This cap closes the rear of a 32 mm air cylinder and carries the ring that cushions the piston. Take its outer face as z = 0, with +z into the bore.

It slides into a 34 mm seat whose lead-in ends at z 0.9 and whose shoulder is at z 4.7, where the bore narrows to 33. A 35 x 1.5 bore circlip bears on z 0. The seal is a 31 x 1.5 O-ring. The cushion is 28 mm outside and 3.5 thick. It snaps on by a 21 mm neck, 1.2 long, with a 22.4 mm opening beyond. The piston must first touch it at z 8, then may travel 1.2 mm further.

A nut 15 mm over its corners moves with the piston. Its stud tip stands at z 3.5 at first touch. Pressure reaches 10 bar and the end blow 3.1 kN, from -20 to 80 °C. We build 4,000 a year.

The cap has to seal, hold the cushion and still leave room for the nut and stud that enter it. It is a round piece, turned from aluminium 6061-T6 and anodised.

The rim is 4.5 mm thick, 0.2 less than the space to the shoulder, so the circlip can always snap home. An O-ring groove 31.6 mm across squeezes the 1.5 mm cord to 1.2. The land outside it is 1.5 mm thick and carries the blow at 3,100 / (π x 31.6 x 1.5) = 21 MPa in shear.

The cushion sits on the inner face behind a 22 mm bead on a 21 mm neck. This boss ends at z 6.5, 1.5 mm short of the piston at first touch.

A 17 mm pocket clears the nut by 1 mm all round. Its floor lies at z 2, so 0.3 mm remains when the stud has moved 1.2 mm further.

CAD program (build123d, mm):

```python
"""Rear cap. Its outer face lies on z = 0; +Z points into the bore."""

from build123d import *

MOUTH = 0.3  # chamfer at the mouths of bores and seats
CAP_SEAT_D = 34
CAP_PLAY, CAP_T, CAP_EDGE = 0.06, 4.5, 0.2
CAP_GROOVE_D, RING_GROOVE_W, CAP_LAND = 31.6, 2, 1.5  # the outer land reaches past the seat's lead-in
BUFFER_NECK_D, BUFFER_NECK_L = 21, 1.2  # each buffer snaps over a bead on its cap
BUFFER_BEAD_D, BUFFER_BEAD_L, BUFFER_BEAD_LEAD = 22, 0.8, 0.4
BOSS_L = BUFFER_NECK_L + BUFFER_BEAD_L
NUT_POCKET_D, NUT_POCKET_FLOOR = 17, 2  # room for the piston nut in the rear cap


def half_section(*corners):
    """The half section of a round piece, from corners given as (diameter, z)."""
    with BuildSketch(Plane.XZ) as section:
        with BuildLine():
            Polyline(*[(d / 2, z) for d, z in corners], close=True)
        make_face()
    return section.sketch


def seat(d, depth, mouth=MOUTH):
    """What a flat-bottomed seat with a chamfered mouth takes away below z = 0."""
    with BuildPart() as hole:
        revolve(half_section((0, 0), (d + 2 * mouth, 0), (d, -mouth), (d, -depth), (0, -depth)), Axis.Z)
    return hole.part


def cap_rim():
    """Corners of a cap's rim with its O-ring groove, from the outer face on z = 0 inward."""
    d, e, wall = CAP_SEAT_D - CAP_PLAY, CAP_EDGE, CAP_LAND + RING_GROOVE_W
    return [(d, 0), (d, CAP_LAND), (CAP_GROOVE_D, CAP_LAND), (CAP_GROOVE_D, wall), (d, wall), (d, CAP_T - e), (d - 2 * e, CAP_T)]


def buffer_boss(z):
    """Corners of the beaded boss that holds a buffer, from the buffer's seat at z."""
    return [(BUFFER_NECK_D, z), (BUFFER_NECK_D, z + BUFFER_NECK_L), (BUFFER_BEAD_D, z + BUFFER_NECK_L),
            (BUFFER_BEAD_D, z + BOSS_L - BUFFER_BEAD_LEAD), (BUFFER_BEAD_D - 2 * BUFFER_BEAD_LEAD, z + BOSS_L)]


with BuildPart() as cap:
    revolve(half_section((0, 0), *cap_rim(), *buffer_boss(CAP_T), (0, CAP_T + BOSS_L)), Axis.Z)
    with Locations((0, 0, CAP_T + BOSS_L)):
        add(seat(NUT_POCKET_D, CAP_T + BOSS_L - NUT_POCKET_FLOOR), mode=Mode.SUBTRACT)

result = cap.part
```
